- Job: close the back of a desktop robot's torso over its controller, yet let air, sound, plugs and remote signals through.
- Datum: midway between the hip axes; seen from behind, x right, z up, y toward the viewer.
- Top fixing: flat deck at z 77.5 with its rear edge at y 32; M2 threads at x ±50, y 27.
- Bottom fixing: frame foot with underside at z -2.5; M2 threads at x ±7, y 14.5.
- Controller parts reach y 49.4. USB socket at x 19, z 34.5. A 3.5 mm key stem at x -20, z 45 ends at y 57.85 and must be pressed from outside.
- Infrared lens at x -22, y 43, looking up.
- Carries a charger socket with M8 thread, 13 mm deep, low on the back.
- The arms turn beyond x ±65. Their leads leave at z 58, between y 22 and 32, and must stay free.
- The hip brackets turn about x ±34, z 0, and reach y 28.6 with their screw heads. The legs' leads pass down beside the frame foot, through x ±17.5, y 27 at z 0. Both must stay free.
- Handling loads only; dry rooms up to 35 °C; 1,000 a year.

The key fixes the depth. With the outer face at y 57, its stem stands 0.85 mm proud, enough to press but hard to knock. The controller's other parts stay at least 6.6 mm inside.

The cover carries no load, so 1 mm 5052-H32 is enough, laser-cut and bent. The face is 75 mm wide. Two wings sweep forward at 40° and stiffen it; at 123.5 mm overall they stay clear of the arms.

- The top flange laps the deck by 9 mm and takes two screws. A tongue 24 mm wide runs under the frame foot and takes two more.
- Four slots of 36 x 2.5 mm let out warm air and sound.
- The USB window is 14 x 11 mm, the key hole 4.5 mm and the charger hole 8.2 mm.
- A 16 x 10 mm slot in the top flange lies over the infrared lens.

The part in build123d (millimetres):

```python
"""Back cover. Vents for air and sound, a window for the USB plug, holes for the key and the charger, and a window on top over the infrared lens.
Here y runs away from the viewer, against the brief's: its y 57 is y = -57."""

import math
from build123d import *

T = 1.5
SKIN = 1.0
M2_CLEAR = 2.4
CASE_H = 40.5
FACE = CASE_H / 2
DECK_Z = 76
DECK_BACK = 32
FRAME_FOOT_X = 12
FRAME_FOOT_Z = -2.5
FRAME_LIP = 9.5
FRAME_SCREW_Y = 14.5
FRAME_FOOT_SCREW = 7
CHEST_X = 37.5
CHEST_CORNER_X = 33.5
CHEST_CORNER_Z = 6
WING_ANGLE, WING_L, WING_Z, WING_NOTCH_L, WING_NOTCH_Z, WING_FOOT_L = 40, 30, 35, 18, 33, 2
BACK_Y, COVER_LAP, COVER_SCREW_X, COVER_SCREW_IN, APRON_Y = 57, 9, 50, 5, 31
VENT_L, VENT_W, VENT_PITCH, VENT_Z, VENTS, USB_WINDOW, KEY_HOLE = 36, 2.5, 6, 56, 4, (14, 11), 4.5
IR_WINDOW = (16, 10)
JACK_AT = (-12, 9)
JACK_HOLE = 8.2
BOARD_T = 1.6
BOARD_Z = 45
STANDOFF_L = 14
USB_AT = (19, -10.5)
KEY_AT = (-20, 0)
IR_AT = (-22, 21.5)
IR_LENS_Z = 7
SIDES = (-1, 1)


def sin(degrees):
    return math.sin(math.radians(degrees))


def cos(degrees):
    return math.cos(math.radians(degrees))


def outline(*corners):
    """A face through the corners; a third number rounds that corner."""
    face = Face(Wire.make_polygon([c[:2] for c in corners]))
    for x, y, radius in (c for c in corners if len(c) > 2):
        face = face.fillet_2d(radius, [face.vertices().sort_by_distance((x, y, 0))[0]])
    return face


def about_x(*half):
    """The outline of this half and its mirror image in the x axis."""
    return outline(*half, *[(x, -y, *r) for x, y, *r in reversed(half) if y])


def about_y(*half):
    """The outline of this half and its mirror image in the y axis."""
    return outline(*half, *[(-x, y, *r) for x, y, *r in reversed(half) if x])


def holes(points, d):
    with Locations(*points):
        Circle(d / 2, mode=Mode.SUBTRACT)


def fold(plane, at, heading, angle, width, t=T):
    """Adds a bend at an edge of the flat that lies on plane, and gives the plane of the flange beyond it.
    at: the edge's middle; heading: the way out of the flat; a positive angle folds up."""
    edge = Plane(plane.location * Location((*at, 0), (0, 0, heading)))
    pivot = Axis(edge.origin + edge.z_dir * (2 * t if angle > 0 else -t), edge.y_dir * (-1 if angle > 0 else 1))
    corners = [edge.from_local_coords((0, u * width / 2, z)) for u, z in ((-1, 0), (1, 0), (1, t), (-1, t))]
    revolve(Face(Wire.make_polygon(corners)), pivot, abs(angle))
    swing = lambda v: v.rotate(Axis((0, 0, 0), pivot.direction), abs(angle))
    return Plane(pivot.position + swing(edge.origin - pivot.position), swing(edge.x_dir), swing(edge.z_dir))


def cover(depth, deck_edge, openings, window=None):
    """A face at y = -depth with two swept wings, a top flange that laps the deck, and a tongue under the frame. window: x and depth of a slot in the top flange."""
    face, low, high = Plane.XZ.offset(depth - SKIN), FRAME_FOOT_Z + SKIN, DECK_Z + T - SKIN
    wing_top, start = DECK_Z, depth - 2 * SKIN
    wing_x, wing_y = CHEST_X + (2 * SKIN) * sin(WING_ANGLE) + WING_L * cos(WING_ANGLE), WING_L * sin(WING_ANGLE)
    wing_mid, lap = (wing_top + CHEST_CORNER_Z) / 2, start - deck_edge + COVER_LAP
    with BuildPart() as shell:
        with BuildSketch(face):
            add(about_y((CHEST_CORNER_X, low), (CHEST_X, CHEST_CORNER_Z), (CHEST_X, wing_top), (CHEST_X - SKIN, wing_top), (CHEST_X - SKIN, high)))
            add(openings, mode=Mode.SUBTRACT)
        extrude(amount=SKIN)
        for s, heading in ((1, 0), (-1, 180)):
            with BuildSketch(fold(face, (s * CHEST_X, wing_mid), heading, -WING_ANGLE, wing_top - CHEST_CORNER_Z, SKIN)):
                corners = [(0, CHEST_CORNER_Z), (WING_FOOT_L, CHEST_CORNER_Z), (WING_NOTCH_L, WING_NOTCH_Z, 0.5), (WING_L, WING_Z, 1), (WING_L, wing_top, 1), (0, wing_top)]
                add(outline(*[(x, s * (z - wing_mid), *r) for x, z, *r in corners]))
            extrude(amount=SKIN)
        with BuildSketch(fold(face, (0, high), 90, -90, 2 * (CHEST_X - SKIN), SKIN)):
            add(about_x((0, CHEST_X - SKIN), (0, CHEST_X + 2 * SKIN), (wing_y - SKIN, wing_x, 1), (lap, wing_x, 1)))
            holes([(start - deck_edge + COVER_SCREW_IN, s * COVER_SCREW_X) for s in SIDES], M2_CLEAR)
            if window:
                with Locations((start - window[1], -window[0])):
                    SlotOverall(*IR_WINDOW, mode=Mode.SUBTRACT)
        extrude(amount=SKIN)
        with BuildSketch(fold(face, (0, low), -90, -90, 2 * CHEST_CORNER_X, SKIN)):
            add(about_x((0, CHEST_CORNER_X), (start - APRON_Y, CHEST_CORNER_X, 2), (start - APRON_Y, FRAME_FOOT_X, 2), (start - FRAME_LIP, FRAME_FOOT_X, 2)))
            holes([(start - FRAME_SCREW_Y, s * FRAME_FOOT_SCREW) for s in SIDES], M2_CLEAR)
        extrude(amount=SKIN)
    return shell.part


with BuildSketch() as openings:
    with Locations((0, VENT_Z + VENT_PITCH / 2)), GridLocations(1, VENT_PITCH, 1, VENTS):
        SlotOverall(VENT_L, VENT_W)
    with Locations((USB_AT[0], BOARD_Z + USB_AT[1])):
        RectangleRounded(*USB_WINDOW, 1.5)
    with Locations((KEY_AT[0], BOARD_Z + KEY_AT[1])):
        Circle(KEY_HOLE / 2)
    with Locations(JACK_AT):
        Circle(JACK_HOLE / 2)

result = cover(BACK_Y, DECK_BACK, openings.sketch, (IR_AT[0], FACE + STANDOFF_L + BOARD_T + IR_LENS_Z))
```
